Each corner of a small quadcopter needs a support between body and motor, which makes 120,000 a year for front and rear, left and right. It slides onto a cross-shaped spigot, 26.5 mm long, 25.1 mm high and 26 mm wide at its root, on a side face of the body that leans back 0.5° both ways from mid-height; its axis leans 40° from square to that face, and the motor's axis is 117.2 mm out along it. A brass insert through the spigot, 3.7 mm out along the same axis, has an M2.5 thread at its top and bottom. The motor stands on four M3 threads on a 19 mm circle, its foot 2.1 mm above the spigot's middle plane, and lifts with 20 N. Its bell, 36 mm across, turns from 7.3 mm above the foot's underside upward. Three leads of 2.2 mm with 5 mm connectors must pass out of sight. In a crash this part should give before the body does.

Left and right corners would normally need two tools. I make the arm alike above and below its middle plane, so one PA6-GF30 moulding, turned over, fits all four.

It is a tube with a 1.7 mm wall, about 29.7 mm high at the root and 24 mm near the motor. The taper lets one long core draw out, and the bore hides the leads. Two flats in the bore key it on the spigot. At the screws, 20 N x 114 mm gives about 3 MPa in the tube, and roughly three times that beside the holes. In a crash it would start to break there, provided that the body holds. A bulkhead 17.2 mm high on the body's 3.5 mm deck would see 16 MPa at the same thrust and be likely to break first, so I ask the body's designer for one 30 mm high, for which there is room between the battery's cells. The stress falls with the square of the height, deck included: 16 MPa x (20.7 / 33.5)² is 6.1 MPa, or about 7 MPa because draft thins the taller wall. That is below the 9 MPa beside the arm's holes, so on paper the arm gives first.

The motor pad is a ring 40 mm across and 11.2 mm deep round a 3 mm web. Bosses thicken the web to 4.2 mm at the four screws and set the foot at its height. The same recess on the underside takes the screw heads. The root face leans both ways to match the body's draft.

The part in build123d (millimetres):

```python
"""Arm. About the motor's axis, with x pointing away from the body. It is alike above and below."""

import math
from build123d import *

DRAFT = 0.5
SLOPE = math.tan(math.radians(DRAFT))
ON_BASE = (Align.CENTER, Align.CENTER, Align.MIN)
SEAT_X = 24.2
M3_CLEAR = 3.4
M2_5_CLEAR = 2.9
MOTOR_X = 114
SWEEP = 40
COS, SIN, TAN = (f(math.radians(SWEEP)) for f in (math.cos, math.sin, math.tan))
ARM_LENGTH = (MOTOR_X - SEAT_X) / COS
ROOT_R, TUBE_TAPER, TUBE_WALL = 14.85, 0.031, 1.7
FLARE, FLARE_RUN = 3.5, 16
INSERT_LENGTH = 25
FLAT_Z = INSERT_LENGTH / 2 + 0.05  # flats that key the tube on its spigot, line to line: it springs oval, or its screws draw it down
ARM_SCREW_X, ARM_SCREW_SEAT = 27, 14.5  # the screws stand upright and not radially
ARM_SCREW_S = (ARM_SCREW_X - SEAT_X) / COS
MOTOR_PAD_R, MOTOR_PAD_H, PAD_EDGE, TIP_H, NECK_H, NECK_R, NECK_W = 20, 11.2, 0.8, 6.8, 5, 30, 11.6
RECESS_R, WEB_T, FOOT_SEAT = 18.2, 3, 2.1
BOLT_CIRCLE = 19  # four M3 on a 19 mm circle, the usual face of 28 mm motors


def bore_radius(s):
    """Inside the arm's tube, s along it from the root."""
    return ROOT_R - TUBE_WALL - TUBE_TAPER * s


ROOT_PLANE = Plane((-ARM_LENGTH, 0, 0), x_dir=(SIN, COS, 0), z_dir=(COS, -SIN, 0))  # the body's side, as the arm sees it


def arm_section(u):
    """The tube's outline u out from the body's side; its outer flank flares into the body."""
    r = ROOT_R - TUBE_TAPER * u / COS
    outer = r / (COS + TUBE_TAPER * SIN) + FLARE * max(1 - u / FLARE_RUN, 0) ** 3
    inner = r / (COS - TUBE_TAPER * SIN)
    with BuildSketch(ROOT_PLANE.offset(u)) as outline:
        with Locations((u * TAN + (outer - inner) / 2, 0)):
            Ellipse((outer + inner) / 2, r)
    return outline.sketch


def behind_root(depth, half_width):
    """What lies behind the arm's root face, which leans both ways as the body's seat does."""
    with BuildPart() as behind:
        with BuildSketch(Plane(ROOT_PLANE.origin, x_dir=ROOT_PLANE.z_dir, z_dir=ROOT_PLANE.x_dir)):
            Polygon((0, 0), (-20 * SLOPE, 20), (-depth, 20), (-depth, -20), (-20 * SLOPE, -20), align=None)
        extrude(amount=half_width, both=True)
    return behind.part


def arm_bore(back=20):
    """The room in the tube: a cone with two flats at the root."""
    with BuildPart() as bore:
        with Locations(Plane.YZ.offset(-ARM_LENGTH - back)):
            Cone(bore_radius(-back), bore_radius(ARM_LENGTH - 8), ARM_LENGTH - 8 + back, align=ON_BASE)
        with BuildSketch(Plane.XZ):
            top = [(s - ARM_LENGTH, FLAT_Z + 0.01 - SLOPE * s) for s in (-back, ARM_LENGTH)]
            Polygon(*[(x, -z) for x, z in top], *top[::-1], align=None)
        extrude(amount=2 * ROOT_R, both=True, mode=Mode.INTERSECT)
        Cylinder(RECESS_R - 1.5, 2 * ROOT_R, mode=Mode.SUBTRACT)
    return bore.part


def arm_recess():
    """The rooms above and below the pad's web; they also end the tube."""
    with BuildPart() as recess:
        with BuildSketch(Plane.XZ):
            Polygon((0, WEB_T / 2), (RECESS_R, WEB_T / 2), (RECESS_R + 0.15, MOTOR_PAD_H / 2 + 0.2), (MOTOR_PAD_R + 0.5, ROOT_R), (0, ROOT_R), align=None)
        revolve(axis=Axis.Z)
        mirror(about=Plane.XY)
    return recess.part


neck = math.sqrt((MOTOR_PAD_R + NECK_R) ** 2 - (NECK_W + NECK_R) ** 2)
share = MOTOR_PAD_R / (MOTOR_PAD_R + NECK_R)
blend = (-neck * share, (NECK_W + NECK_R) * share)
with BuildPart() as arm:
    # the pad: a ring that runs into the tube, and sinks toward its tip
    with BuildSketch():
        with BuildLine():
            ThreePointArc(blend, (MOTOR_PAD_R, 0), (blend[0], -blend[1]))
            RadiusArc((-neck, NECK_W), blend, -NECK_R)
            RadiusArc((-neck, -NECK_W), (blend[0], -blend[1]), NECK_R)
            Line((-neck, NECK_W), (-neck, -NECK_W))
        make_face()
    extrude(amount=MOTOR_PAD_H / 2 + 1, taper=1)
    mirror(about=Plane.XY)
    with BuildSketch(Plane.XZ):
        with BuildLine():
            for way in (1, -1):
                flat = Line((-13, way * MOTOR_PAD_H / 2), (12, way * MOTOR_PAD_H / 2))
                TangentArc(flat @ 1, (MOTOR_PAD_R + 0.5, way * TIP_H / 2), tangent=(1, 0))
                TangentArc(flat @ 0, (2 - neck, way * NECK_H / 2), tangent=(-1, 0))
            Line((MOTOR_PAD_R + 0.5, TIP_H / 2), (MOTOR_PAD_R + 0.5, -TIP_H / 2))
            Line((2 - neck, NECK_H / 2), (2 - neck, -NECK_H / 2))
        make_face()
    extrude(amount=MOTOR_PAD_R + 1, both=True, mode=Mode.INTERSECT)
    fillet([edge for edge in arm.edges() if edge.bounding_box().size.X > 1 and min(abs((edge @ t).Z) for t in (0, 1)) > 1], PAD_EDGE)
    # the tube, its root cut to lie on the body's drafted seat
    with BuildPart():
        loft([arm_section(u) for u in range(-1, 87, 3)])
        add(behind_root(3, 30), mode=Mode.SUBTRACT)
    add(arm_recess(), mode=Mode.SUBTRACT)
    add(arm_bore(), mode=Mode.SUBTRACT)
    # the web that carries the motor
    with PolarLocations(BOLT_CIRCLE / 2, 4, 45):
        Cylinder(3.6, 2 * FOOT_SEAT)
        Cylinder(M3_CLEAR / 2, 2 * FOOT_SEAT, mode=Mode.SUBTRACT)
    with BuildSketch():
        Circle(4)
        with PolarLocations(13.2, 3, -90, 270):
            SlotOverall(9, 5, rotation=90)
    extrude(amount=FOOT_SEAT, both=True, mode=Mode.SUBTRACT)
    # screw seats and holes at the root
    with Locations((ARM_SCREW_S - ARM_LENGTH, 0)):
        Cylinder(M2_5_CLEAR / 2, 2 * ROOT_R + 2, mode=Mode.SUBTRACT)
    for way in (1, -1):
        with BuildSketch(Plane((ARM_SCREW_S - ARM_LENGTH, 0, way * ARM_SCREW_SEAT), z_dir=(0, 0, way))):
            Circle(3.2)
        extrude(amount=1, mode=Mode.SUBTRACT)

result = arm.part
```
